Please design the body of a 45 g indoor racing quadcopter. It carries everything and guards the propellers. Origin at the centre on the ground, z up, nose to -y.

- Motors hang at (±26.9, ±26.9), mounting faces at z 18.6, with three M1.4 threads on a 6.6 mm circle, one of them opposite the wires. A 2 mm retainer on each shaft stands up above the face. Three 0.55 mm wires run from each to the centre.
- Propellers sweep 40 mm circles, z 9.5 to 15.7.
- A 29 mm square board, turned 45 degrees, lies at z 17.5 to 18.5. Its grommets (bore 2.8) sit at z 16.2, on the x and y axes, 18.03 from the centre.
- At those four points the canopy bears at z 19.8 and the battery tray at z 13, each with 1.6 mm holes.
- A power socket reaches z 14.2 under the tail, x ±4, y 29.4 to 38.4.

It hits walls at 5 m/s: 112 N overall, 7.5 N from each motor. Stay within 120 mm square. 50,000 a year.

Repeated crashes call for a material that bends and recovers, and the quantity pays for a mould, so this is one PP moulding with walls of about 1 mm.

Each duct has a 43.4 mm bore, 1.7 mm clear of the blade tips. Round it runs a hollow bumper, 51.2 mm outside, which keeps the tips 5.6 mm from a wall. The whole frame is 105 mm square.

Five spokes, 1.4 mm thick, arch up to each 11.6 mm motor pad. They are slotted to save weight and to let air in. The inward slot runs on through a notch in the duct wall and takes the wires. With 7.5 N on a pad, that spoke's 0.85 mm ribs see about 22 MPa, under PP's yield of about 30.

The posts stand on webs where the ducts leave room. Each is 2.8 mm through the grommet and cored right through at 1.15 mm, so 1.4 mm thread-forming screws enter from both ends. The web's top at z 16.2 seats the grommet.

The part in CadQuery (millimetres):

```python
"""Frame."""

import math
import cadquery as cq

WHEELBASE = 76
ARM = WHEELBASE / 2
MOTOR_XY = ARM / math.sqrt(2)
STACK_PATTERN = 25.5  # the standard whoop board mount, turned 45 degrees
POST_R = STACK_PATTERN / math.sqrt(2)
DRAFT = 1
FRAME_WALL = 0.95
DUCT_R, RING_R = 21.7, 25.6
RIM_Z, CROWN_Z = 12.8, 18.4  # the level lower edge, and the top of the arched deck
ARCH_SPAN, ARCH_ACROSS, ARCH_ALONG = 50, 1.3, 3.2  # how far the deck has dropped at this distance from the centre
SHOULDER = [(0, 0), (0.15, 0.28), (0.55, 0.56), (1.25, 0.8), (2.2, 0.97), (3.3, 1.08)]  # the bumper's section: inset, share of the height
LIP = [(0, 0.9), (0.15, 0.4), (0.6, -0.05)]  # the intake's lip: flare, depth under the deck
END_NOTCH_R, SIDE_NOTCH_R = 8.6, 3.2
OVAL_Y, OVAL_LENGTH, OVAL_WIDTH = 33.4, 5.6, 3
PAD_R, PAD_Z, PAD_T, PAD_BORE = 5.8, 20, 1.4, 3.6
MOUNT_PCD, MOUNT_HOLE, LEAD_ANGLE = 6.6, 1.6, 210  # the standard 3 x M1.4 micro motor mount; where the rear left lead leaves it
SPOKES, SPOKE_SWEEP, SPOKE_OFFSET = 5, 7.6, 2.9
SPOKE_ROOT, SPOKE_TIP, RIB_W, SLOT_FROM, SLOT_TO = 3.6, 4.9, 1, 8, 19.7
DISH = [(22.3, 0), (17, 0.42), (11.5, 0.78), (PAD_R + 0.5, 1)]  # the spokes' arch: radius, share of the rise to the pad
DISH_SINK = 0.25
LEAD_NOTCH_W, LEAD_NOTCH_Z = 2.4, 15.7
APRON_Z, APRON_R = 11.8, 19.5  # the ducts' walls are deeper beside the bay
DUCT_FOOT = APRON_Z - 0.8  # where the ducts' draft starts
BAY_END_R = 3.6  # the bay's round ends about the posts
POST_FOOT, SEAT_Z, POST_TOP, POST_D, BOSS_D, PILOT_D, WEB_FROM = 13, 16.2, 19.8, 2.8, 3.4, 1.15, 15.6  # the board's posts
WEB_Z = SEAT_Z - FRAME_WALL / 2
MOUNT_ANGLES = (60, 180, 300)
BOTTOM = (True, True, False)


def polar(radius, angle, z=0):
    return cq.Vector(radius * math.cos(math.radians(angle)), radius * math.sin(math.radians(angle)), z)


def drafted(height, angle=DRAFT):
    return height * math.tan(math.radians(angle))


def closed_curve(points):
    """A smooth closed curve through points."""
    return cq.Wire.assembleEdges([cq.Edge.makeSpline(points, periodic=True, parameters=list(range(len(points) + 1)))])


def skinned(*runs):
    """A solid through runs of closed curves, smooth within each run; the first and the last curve are flat."""
    faces = [cq.Face.makeFromWires(runs[0][0]), cq.Face.makeFromWires(runs[-1][-1])]
    for run in runs:
        # only the sides, which have two curves and one or two seams; not the loft's end caps
        faces += [face for face in cq.Solid.makeLoft(run).Faces() if len(face.Edges()) in (3, 4)]
    return cq.Solid.makeSolid(cq.Shell.makeShell(faces)).fix()


def deck_z(x, y):
    return CROWN_Z - ARCH_ACROSS * (x / ARCH_SPAN) ** 2 - ARCH_ALONG * (y / ARCH_SPAN) ** 2


def bumper_line(inset, height):
    """The frame's outline, set in: four rings joined by four notches, at height(x, y)."""
    reach = lambda r: MOTOR_XY + math.sqrt((RING_R + r) ** 2 - MOTOR_XY**2)
    bearing = lambda a, b: math.degrees(math.atan2(b.y - a.y, b.x - a.x))
    notches = [(polar(reach(r), 90 * k), r) for k, r in enumerate([SIDE_NOTCH_R, END_NOTCH_R] * 2)]
    edges = []
    for k, (notch, r) in enumerate(notches):
        before, motor, following = polar(ARM, 90 * k - 45), polar(ARM, 90 * k + 45), notches[(k + 1) % 4][0]
        for centre, radius, a, b, way, steps in ((notch, r + inset, before, motor, -1, 8), (motor, RING_R - inset, notch, following, 1, 16)):
            start = bearing(centre, a)
            turn = way * ((way * (bearing(centre, b) - start)) % 360)
            points = [centre + polar(radius, start + turn * i / steps) for i in range(steps + 1)]
            edges.append(cq.Edge.makeSpline([cq.Vector(p.x, p.y, height(p.x, p.y)) for p in points], parameters=list(range(steps + 1))))
    return cq.Wire.assembleEdges(edges)


def duct_line(radius, height):
    """A circle about the rear left motor, at height(x, y)."""
    points = [polar(ARM, 45) + polar(radius, 81 + 15 * i) for i in range(24)]
    return closed_curve([cq.Vector(p.x, p.y, height(p.x, p.y)) for p in points])


def frame_body(wall=0):
    """The bumper and the arched deck as one cushion; with a wall, the hollow under them."""
    foot = RIM_Z - 0.3 * wall
    levels = [bumper_line(inset + wall * (1 - 0.6 * share**2), lambda x, y, s=share: foot + s * (deck_z(x, y) - wall - foot)) for inset, share in SHOULDER]
    cushion = skinned(levels, [levels[-1], bumper_line(SHOULDER[-1][0] + wall, lambda x, y: CROWN_Z + 2)])
    grid = [ARCH_SPAN * i / 10 for i in range(-12, 13)]
    arch = cq.Face.makeSplineApprox([[cq.Vector(x, y, deck_z(x, y) - 1.25 * wall) for y in grid] for x in grid], tol=1e-4, minDeg=3, maxDeg=8)
    return cq.Workplane(obj=cushion).cut(cq.Solid.extrudeLinear(arch, cq.Vector(0, 0, 12)))


def duct_bore():
    """The air's way through the rear left ring, with its rounded lip."""
    lip = [duct_line(DUCT_R + flare, lambda x, y, d=depth: deck_z(x, y) - d) for flare, depth in LIP]
    mouth = duct_line(DUCT_R + drafted(CROWN_Z - DUCT_FOOT), lambda x, y: DUCT_FOOT)
    return skinned([mouth, lip[0]], lip, [lip[-1], duct_line(DUCT_R + 1, lambda x, y: CROWN_Z + 1)])


def duct_wall():
    """The drafted outside of the rear left duct's wall."""
    rise = CROWN_Z + 1 - DUCT_FOOT
    cone = cq.Solid.makeCone(DUCT_R + FRAME_WALL, DUCT_R + FRAME_WALL + drafted(rise), rise)
    return cone.moved(cq.Location(polar(ARM, 45, DUCT_FOOT), cq.Vector(0, 0, 1), 45))


def dish(drop=0, wider=0):
    """All that lies under the arch of the rear left spokes, lowered by drop."""
    height = lambda share: lambda x, y: (deck_z(x, y) - DISH_SINK) * (1 - share) + PAD_Z * share - drop
    rings = [duct_line(r + wider * (share == 0), height(share)) for r, share in DISH]
    return skinned([duct_line(DISH[0][0] + wider, lambda x, y: DUCT_FOOT - 1 - drop), rings[0]], rings)


def spoke_place(k=0):
    """Spoke k of the rear left duct, with x along it; spoke 0 carries the motor's lead."""
    turned = cq.Location(polar(ARM, 45), cq.Vector(0, 0, 1), 225 + SPOKE_SWEEP + k * 360 / SPOKES)
    return turned * cq.Location(cq.Vector(0, -SPOKE_OFFSET, 0))


def tapered_slot(x0, r0, x1, r1):
    """A slot along x between two round ends."""
    a = math.acos((r0 - r1) / (x1 - x0))
    c, s = math.cos(a), math.sin(a)
    return (
        cq.Workplane("XY")
        .moveTo(x0 + r0 * c, r0 * s)
        .threePointArc((x0 - r0, 0), (x0 + r0 * c, -r0 * s))
        .lineTo(x1 + r1 * c, -r1 * s)
        .threePointArc((x1 + r1, 0), (x1 + r1 * c, r1 * s))
        .close()
        .extrude(PAD_Z + 1)
        .val()
    )


def spider():
    """The rear left motor pad on its five split spokes."""
    centre, reach = polar(ARM, 45), DUCT_R + 2
    half = lambda x: (SPOKE_ROOT + (SPOKE_TIP - SPOKE_ROOT) * (x - SLOT_FROM) / (DUCT_R - SLOT_FROM)) / 2
    spoke = (
        cq.Workplane("XY")
        .polyline([(2, -half(2)), (reach, -half(reach)), (reach, half(reach)), (2, half(2))])
        .close()
        .extrude(PAD_Z + 1)
        .val()
    )
    plan = cq.Workplane("XY", origin=centre).circle(PAD_R).extrude(PAD_Z + 1)
    for k in range(SPOKES):
        plan = plan.union(spoke.moved(spoke_place(k)))
    plan = (
        plan.edges("|Z")
        .filter(lambda e: abs(math.hypot(e.Center().x - centre.x, e.Center().y - centre.y) - PAD_R) < 0.01)
        .fillet(1.2)
    )
    slot = tapered_slot(SLOT_FROM, half(SLOT_FROM) - RIB_W, SLOT_TO, half(SLOT_TO) - RIB_W)
    for k in range(1, SPOKES):
        plan = plan.cut(slot.moved(spoke_place(k)))
    lead_slot = tapered_slot(SLOT_FROM, half(SLOT_FROM) - 0.85 * RIB_W, reach, half(reach) - 0.85 * RIB_W)
    plan = plan.cut(lead_slot.moved(spoke_place()))
    plan = plan.cut(cq.Workplane("XY", origin=centre).circle(PAD_BORE / 2).extrude(PAD_Z + 1))
    plan = plan.cut(
        cq.Workplane("XY", origin=centre)
        .polarArray(MOUNT_PCD / 2, LEAD_ANGLE + MOUNT_ANGLES[0], 360, 3)
        .circle(MOUNT_HOLE / 2)
        .extrude(PAD_Z + 1)
    )
    return cq.Workplane(obj=dish()).cut(dish(PAD_T, 0.15)).intersect(plan)


def bay_block(z, height, more=0):
    """The board's bay, before the ducts' walls are taken out of it."""
    side = STACK_PATTERN + 2 * (BAY_END_R + more)
    return (
        cq.Workplane("XY")
        .box(side, side, height, centered=BOTTOM)
        .edges("|Z")
        .fillet(BAY_END_R + more)
        .rotate((0, 0, 0), (0, 0, 1), 45)
        .translate((0, 0, z))
    )


def lead_notch():
    """Where the rear left motor's lead passes the duct's wall."""
    notch = cq.Solid.makeBox(3, LEAD_NOTCH_W, 4, cq.Vector(DUCT_R - 1.2, -LEAD_NOTCH_W / 2, LEAD_NOTCH_Z))
    return notch.moved(spoke_place())


QUARTER = cq.Workplane("XY").box(2 * ARM, 2 * ARM, 2 * PAD_Z, centered=False)


def board_posts():
    """Four posts on webs between the ducts: the dampers and the canopy above, the tray below."""
    posts = (
        bay_block(SEAT_Z - FRAME_WALL, FRAME_WALL, FRAME_WALL / 2)
        .cut(cq.Workplane("XY").polarArray(ARM, 45, 360, 4).circle(DUCT_R + FRAME_WALL / 2).extrude(CROWN_Z))
        .cut(cq.Workplane("XY").box(2 * WEB_FROM, 2 * WEB_FROM, 2 * PAD_Z))
    )
    foot, web, seat = cq.Vector(0, 0, POST_FOOT), cq.Vector(0, 0, WEB_Z), cq.Vector(0, 0, SEAT_Z - 0.1)
    post = cq.Solid.makeCone(POST_D / 2 + 0.04, POST_D / 2, POST_TOP - SEAT_Z + 0.1, seat)
    boss = cq.Solid.makeCone(BOSS_D / 2 - 0.1, BOSS_D / 2, SEAT_Z - 0.1 - POST_FOOT, foot)
    # cored right through, from both ends, for the thread-forming screws
    upper = cq.Solid.makeCone(PILOT_D / 2 - 0.04, PILOT_D / 2, POST_TOP - WEB_Z, web)
    lower = cq.Solid.makeCone(PILOT_D / 2, PILOT_D / 2 - 0.04, WEB_Z - POST_FOOT, foot)
    for a in (0, 90):
        place = cq.Location(polar(POST_R, a), cq.Vector(0, 0, 1), a)
        posts = posts.union(post.moved(place)).union(boss.moved(place))
        posts = posts.cut(upper.moved(place)).cut(lower.moved(place))
    return posts.intersect(QUARTER)


def frame_quarter():
    """The rear left quarter of the frame."""
    # Ribs tie the duct's wall to the bumper at the outer spokes
    ribs = (
        cq.Workplane("XY", origin=polar(ARM, 45, RIM_Z + 0.3))
        .polarArray(RING_R - 2, 225 + 2 * 360 / SPOKES, 360 / SPOKES, 2)
        .box(5, 0.7, 6, centered=BOTTOM)
    )
    hollow = (
        frame_body(FRAME_WALL)
        .intersect(QUARTER.translate((-1, -1, 0)))
        .cut(duct_wall())
        .cut(bay_block(SEAT_Z - FRAME_WALL, CROWN_Z, FRAME_WALL))  # the bay's end walls
        .cut(ribs)
    )
    bay = bay_block(APRON_Z, CROWN_Z - APRON_Z + 0.5).cut(duct_wall())
    apron = cq.Workplane(
        obj=cq.Solid.makeCone(APRON_R - 1.5, APRON_R, RIM_Z - APRON_Z + 0.1, cq.Vector(0, 0, APRON_Z))
    ).intersect(cq.Workplane(obj=duct_wall()))
    oval = (
        cq.Workplane("XY", origin=(0, OVAL_Y, RIM_Z))
        .ellipse(OVAL_WIDTH / 2, OVAL_LENGTH / 2)
        .extrude(CROWN_Z - RIM_Z)
    )
    return (
        frame_body()
        .intersect(QUARTER)
        .cut(hollow)
        .cut(bay)
        .union(apron)
        .cut(duct_bore())
        .cut(oval)
        .cut(lead_notch())
        .union(spider())
        .union(board_posts())
    )


def make_frame():
    return frame_quarter().mirror("YZ", union=True).mirror("XZ", union=True)


result = make_frame()
```
